Spikes on a 460 V supply mustn't reach the 230 V side of a dry-type transformer, so each of its three coils needs an earthed screen between the inner and outer windings, both 240 mm high and inducing 3.9 V in any closed turn. It lies on an insulated oblong 135 mm wide and 241 mm deep with corners of 33.5 mm radius, insulation is wound tightly over it, and a 0.5 mm insulating strip is available for any place where it crosses itself. Its earth connection is one 4 mm rivet, 163.3 mm behind the coil's middle, into a copper foil bus whose upper face is 152 mm below that middle; it carries transients only, in insulation rated for 220 °C, and 1,200 are needed a year.

The screen must cover both windings without becoming a shorted turn. It is one turn of 0.3 mm copper foil, 240 high like the windings and about 726 long, laser cut and rolled round the coil's four corners at their own radius of 33.5.

The ends lap by 30 at the middle of the rear, so no gap is left for a spike to couple through. The outer end runs 0.8 further out than the inner one. Less the foil's own 0.3, that leaves 0.5 for the insulating strip, and the ends never touch.

The earth tab is cut in one piece with the outer end, so no joint lies buried in the coil. It is 30 wide, hangs down until its underside is 32 below the foil's edge, then turns to the rear and lies flat on the bus. A 4.1 hole there takes the rivet, 12.5 from the tab's end. Copper on copper needs no transition between metals.

CAD program (build123d, mm):

```python
"""Shield. One turn of foil. Its ends lap at the rear without touching, and the outer one has the earth tab."""

from build123d import *

BUILD = 35
STRIP_W = 150
WINDING_H = 240
LEG_PLAY, MANDREL_R = 2, 3
WEDGE_T = 5
BARRIER_T, WRAP_T, SHIELD_T = 1.5, 1, 0.3
SEPARATOR_T = 0.5
SHIELD_RISE = SHIELD_T + SEPARATOR_T  # the lap makes the coil this much deeper at the rear
SECONDARY_BUILD = 18
DUCT = 10


def grown(outline, by):
    """An outline (half width, half depth, corner radius) with a layer wound on it."""
    return tuple(round(size + by, 2) for size in outline)


BARRIER_IN = (BUILD + LEG_PLAY, STRIP_W / 2 + WEDGE_T, MANDREL_R)
BARRIER_OUT = grown(BARRIER_IN, BARRIER_T)
SECONDARY_IN = (BARRIER_OUT[0], BARRIER_OUT[1] + DUCT, BARRIER_OUT[2])
SECONDARY_OUT = grown(SECONDARY_IN, SECONDARY_BUILD)
WRAP_IN = grown(SECONDARY_OUT, DUCT)
SHIELD_IN = grown(WRAP_IN, WRAP_T)
SHIELD_OUT = grown(SHIELD_IN, SHIELD_T)
SHIELD_LAP, SHIELD_TAB_L, SHIELD_TOE = 30, 32, 55  # the earth tab is as wide as the lap
STRAP_W = 25  # the foil bus's width; the rivet goes through its middle
BUS_RIVET_HOLE = 4.1
BUS_Y = SHIELD_OUT[1] + SHIELD_TOE - STRAP_W / 2
SIDES = (-1, 1)


def bent(points, t, radius=None):
    """The section of a sheet t thick whose middle line runs through the points; the inner radius is t unless one, or a list of them, is given."""
    spots = [Vector(p) for p in points]
    ways = [(b - a).normalized() for a, b in zip(spots, spots[1:])]
    radii = radius if isinstance(radius, list) else [radius or t] * len(ways)
    setbacks = [0, *((r + t / 2) * (a - b).length / (a + b).length for r, a, b in zip(radii, ways, ways[1:])), 0]
    with BuildSketch() as section:
        with BuildLine():
            faces = []
            for side in SIDES:
                shifts = [Vector(-way.Y, way.X) * side * t / 2 for way in ways]
                flats = [Line(spots[n] + shifts[n] + way * setbacks[n], spots[n + 1] + shifts[n] - way * setbacks[n + 1]) for n, way in enumerate(ways)]
                for before, after in zip(flats, flats[1:]):
                    TangentArc(before @ 1, after @ 0, tangent=before % 1)
                faces.append(flats)
            Line(*[flats[0] @ 0 for flats in faces])
            Line(*[flats[-1] @ 1 for flats in faces])
        make_face()
    return section.sketch


def strip(line, width, t, cover=0, radii=()):
    """A bent strip whose middle line lies in the YZ plane; with cover, grown by that much all round."""
    with BuildPart() as body:
        extrude(Plane.YZ * bent(line, t + 2 * cover, [r - cover for r in radii] or t - cover), width / 2 + cover, both=True)
    return body.part


SHIELD_X, SHIELD_Y = (half + SHIELD_T / 2 for half in SHIELD_IN[:2])
SHIELD_LINE = [(SHIELD_LAP / 2, SHIELD_Y), (-SHIELD_X, SHIELD_Y), (-SHIELD_X, -SHIELD_Y), (SHIELD_X, -SHIELD_Y),
               (SHIELD_X, SHIELD_Y + SHIELD_RISE), (-SHIELD_LAP / 2, SHIELD_Y + SHIELD_RISE)]
SHIELD_TOE_H = -WINDING_H / 2 - SHIELD_TAB_L + SHIELD_T / 2
SHIELD_TAB_LINE = [(SHIELD_Y + SHIELD_RISE, -WINDING_H / 2), (SHIELD_Y + SHIELD_RISE, SHIELD_TOE_H), (SHIELD_OUT[1] + SHIELD_TOE, SHIELD_TOE_H)]

with BuildPart() as shield:
    extrude(bent(SHIELD_LINE, SHIELD_T, SHIELD_IN[2]), WINDING_H / 2, both=True)
    add(strip(SHIELD_TAB_LINE, SHIELD_LAP, SHIELD_T))
    with Locations((0, BUS_Y, SHIELD_TOE_H)):
        Hole(BUS_RIVET_HOLE / 2)

result = shield.part
```
